Moves a jointer's outfeed table along a 30 degree slope. Datum: lower face of the thrust block on the table; distances run up the slope.

- Thrust block: 0 to 20 mm, bore 12 mm. The screw turns in it but must not shift endwise.
- A bought shaft collar, bore 12 mm and 12 mm long, sits against the block's upper face, held by a set screw at its middle.
- Fixed M12 nut, 20 mm long. In use it covers 32 to 67 mm.
- A second such collar, from 67 to 79 mm, ends the travel.
- Handwheel: hub from -37 to -63 mm, bore 10 mm, M6 set screw 6 mm from its inner face.
- Table height must be settable within 0.1 mm, and must not run down by itself.
- Up to 1.7 N·m by hand and 700 N of thrust.
- 1,500 a year.

Fine setting comes from the thread. M12 moves 1.75 mm per turn, and the slope halves that to 0.875 mm of height, so 0.1 mm is 41 degrees of the wheel. The thread's lead angle is about 3 degrees, too shallow for the table's weight to turn it.

The screw is turned from 11SMnPb30 in three steps. A 16 mm shoulder bears on the lower face of the thrust block, and the collar closes the upper side with 0.05 mm of play at each. The 12 mm part stays plain up to 28 mm, so the first collar's set screw, at 26 mm, grips smooth steel. From there the thread runs to the tip at 85 mm.

The handwheel sits on a 10 mm end with a flat for its set screw. At 1.7 N·m the shear there is only about 9 MPa. The finish is black oxide.

CAD program (CadQuery, mm):

```python
"""Table screw. z runs up the slope; the brief's datum, the lower face of the thrust block, is at z = -5."""

import cadquery as cq

PLAY = 0.05
THRUST_S = -5
SCREW_TIP = 80
WHEEL_S = -42
WHEEL_BORE = 10
WHEEL_FLAT = 4
WHEEL_HUB = 26

SCREW_END = WHEEL_S - WHEEL_HUB + 1
SCREW_PROFILE = [
    (0, SCREW_END),
    (WHEEL_BORE / 2 - 0.7, SCREW_END),
    (WHEEL_BORE / 2 - 0.01, SCREW_END + 0.7),
    (WHEEL_BORE / 2 - 0.01, WHEEL_S),
    (8, WHEEL_S),
    (8, THRUST_S - PLAY),
    (5.98, THRUST_S - PLAY),
    (5.98, SCREW_TIP - 1.2),
    (4.8, SCREW_TIP),
    (0, SCREW_TIP),
]
WHEEL_SET = 6

flat = (
    cq.Workplane("XY", origin=(-WHEEL_BORE, 0, WHEEL_S - WHEEL_SET))
    .box(WHEEL_BORE - WHEEL_FLAT, 2 * WHEEL_BORE, 8, centered=(False, True, True))
)

screw = (
    cq.Workplane("XZ")
    .polyline(SCREW_PROFILE)
    .close()
    .revolve(360, (0, 0, 0), (0, 1, 0))
    .cut(flat)
)

result = screw
```
